On top of a robot's turret is a cable box with an opening of 80 by 72 mm, through which a fitter reaches the leads. The lid closes it on a flat machined seat, 116 mm by 127 mm, with four M4 threads 48 mm each side of the opening's centre along the 80 mm side and 44 mm along the other. It is bedded in liquid gasket, must keep out water at 1 m depth and bear a hand leaning on it with 200 N, and 1,000 are made a year.

A flat plate is enough here, because the seat is flat and the gasket fills what is left. It is laser-cut from 3 mm 5052-H32 sheet, which needs no tool and takes paint, and is tumbled to break its edges.

At 112 by 104 mm it overlaps the opening by 16 mm all round. That is a broad land for the gasket, and puts at least 7 mm of metal from each hole's centre to the edge. It still lies inside the seat, with 2 mm to spare at each end of the shorter way.

Water at 1 m presses with only 0.01 × 80 × 72 = 58 N. The leaning hand is the harder case: taken as a strip 80 wide over a 72 mm span, 200 × 72 / 4 / (80 × 3² / 6) = 30 MPa. The corners have a 10 mm radius, so that nothing catches a sleeve.

The part in CadQuery (millimetres):

```python
"""Turret lid."""

import cadquery as cq

CLEAR = {3: 3.4, 4: 4.5, 5: 5.5, 6: 6.6, 8: 9, 10: 11, 16: 18}


def corners(du, dv, centre=(0, 0)):
    """Four places, du and dv to each side of the centre, counter-clockwise."""
    return [(centre[0] + a * du, centre[1] + b * dv) for a, b in ((1, -1), (1, 1), (-1, 1), (-1, -1))]


LID_SIZE, LID_T = (112, 104), 3
LID_SCREWS = corners(48, 44)

w, h = LID_SIZE

result = (
    cq.Workplane("XY")
    .box(w, h, LID_T, centered=(True, True, False))
    .edges("|Z")
    .fillet(10)
    .faces(">Z")
    .workplane(origin=(0, 0, LID_T))
    .pushPoints(LID_SCREWS)
    .hole(CLEAR[4])
)
```
